- Carries the cooling fan at the back of a servo motor and guards it. Distances run rearward from the rear shield's end face; y is up.
- Shield: 196 square with bevelled corners, four M4 threads at (±91, ±65).
- Fan: 150 across, 38 long, intake to the rear, 9.5 of it inside the shield. Two M4 screws at 112.5° and 292.5° on a 162 circle; its ears reach radius 85.5.
- On top: a fan socket with M12 thread at x 51, 15 back. On the +x side: an M4 earth stud at y 50, 15 back.
- Fingers must not reach the blades; 330 m³/h has to get in.
- Room: 83 behind the face. Coolant mist.
- Production: 1,500 a year.

A shallow box with a flange all round is a natural drawing. It is 1.5 mm DC01: laser-cut blank, drawn, trimmed, pierced and powder coated. The earth stud is pressed in before the coat, and its thread and a spot 10 across under its lug are masked, because powder insulates. A folded box would have open corners or welds.

The inside depth is 28.5, which is 38 less the 9.5 that sits in the shield, so the fan lies against the end wall. The box is 159 wide, which gives the fan 3 a side and leaves flat flange under the screws at x 91. It is 172 high, because the fan's ears and the socket need the height. Corners of 20 and bends of at least 4 inside let the sheet flow.

The grille has six rings of slots 4 wide with 3 between, cut by eight spokes. The open area is about 75 cm², so the full flow enters at some 12 m/s, and a finger doesn't fit.

CAD program (CadQuery, mm):

```python
"""Fan cowl."""

import math
import cadquery as cq

HALF = 98  # half the width of the rear shield
BEVEL = 16  # corner bevels of the rear shield
THREADS = {3: (0.5, 2.5, 3.4), 4: (0.7, 3.3, 4.5), 5: (0.8, 4.2, 5.5), 8: (1.25, 6.8, 9), 12: (1.75, 10.2, 13)}  # pitch, tap drill, clearance
REAR_END = 357
COWL_SCREW = (91, 65)
COWL_T, COWL_W, COWL_H, COWL_R, COWL_BEND, COWL_DEEP = 1.5, 159, 172, 20, 4, 28.5
GRILLE_FROM, GRILLE_RINGS, GRILLE_SLOT, GRILLE_WEB, GRILLE_SECTORS = 35, 6, 4, 3, 8
FAN_D = 150
FAN_CIRCLE = 162
FAN_ANGLE = 112.5
FAN_SOCKET_AT = (51, 372)
FAN_SOCKET_THREAD = 12
STUD_D = 4
STUD_AT = (50, 372)


def polar(radius, angle):
    return radius * math.cos(math.radians(angle)), radius * math.sin(math.radians(angle))


def ring_of(diameter, count=4, start=45):
    return [polar(diameter / 2, start + 360 * k / count) for k in range(count)]


def four_of(x, y):
    return [(x, y), (-x, y), (-x, -y), (x, -y)]


def eight_of(x, y):
    return [(x, y), (y, x), (-y, x), (-x, y), (-x, -y), (-y, -x), (y, -x), (x, -y)]


def side(angle, distance=HALF):
    """The plane of a side that looks toward that angle: x runs across it, y along the motor."""
    return cq.Plane(origin=(*polar(distance, angle), 0), xDir=(*polar(1, angle + 90), 0), normal=(*polar(1, angle), 0))


def octagon(half, bevel):
    return cq.Workplane("XY").polyline(eight_of(half, half - bevel)).close()


def grille():
    """The air inlet: arcs of slots between spokes."""
    slots = cq.Sketch()
    for k in reversed(range(GRILLE_RINGS)):
        inner = GRILLE_FROM + k * (GRILLE_SLOT + GRILLE_WEB)
        slots = slots.circle(inner + GRILLE_SLOT).circle(inner, mode="s")
    for k in range(GRILLE_SECTORS // 2):
        slots = slots.rect(FAN_D + 10, GRILLE_WEB + 0.5, angle=360 * k / GRILLE_SECTORS, mode="s")
    return slots


def cowl_form(grown, flange):
    """One face of the drawn cowl, as a solid on a plate; grown: 0 for the inside, the thickness for the outside."""
    inset = COWL_T - grown
    plate = cq.Workplane("XY", origin=(0, 0, grown - 20)).box(flange, flange, 20, centered=(True, True, False))
    return (
        cq.Workplane("XY", origin=(0, 0, grown))
        .rect(COWL_W - 2 * inset, COWL_H - 2 * inset)
        .extrude(COWL_DEEP)
        .edges("|Z")
        .fillet(COWL_R - inset)
        .faces(">Z")
        .edges()
        .fillet(COWL_BEND + grown)
        .union(plate)
        .edges(cq.selectors.BoxSelector((-HALF, -HALF, grown - 0.1), (HALF, HALF, grown + 0.1)))
        .fillet(COWL_BEND + inset)
    )


rim = octagon(HALF - 0.5, BEVEL + 0.5).extrude(2 * COWL_DEEP).edges("|Z").fillet(3)
slots = cq.Workplane("XY", origin=(0, 0, COWL_DEEP - 1)).placeSketch(grille()).extrude(COWL_T + 2)

cowl = cowl_form(COWL_T, 3 * HALF).cut(cowl_form(0, 3 * HALF)).intersect(rim).cut(slots)
cowl = (
    cowl.copyWorkplane(cq.Workplane("XY", origin=(0, 0, COWL_T + COWL_DEEP)))
    .pushPoints(four_of(*COWL_SCREW) + ring_of(FAN_CIRCLE, 2, FAN_ANGLE))
    .hole(THREADS[4][2])
)
cowl = (
    cowl.copyWorkplane(cq.Workplane(side(90, COWL_H / 2)))
    .pushPoints([(-FAN_SOCKET_AT[0], FAN_SOCKET_AT[1] - REAR_END)])
    .hole(FAN_SOCKET_THREAD + 0.2, 2 * COWL_T)
)
cowl = (
    cowl.copyWorkplane(cq.Workplane(side(0, COWL_W / 2)))
    .pushPoints([(STUD_AT[0], STUD_AT[1] - REAR_END)])
    .hole(STUD_D, 2 * COWL_T)
)

result = cowl
```
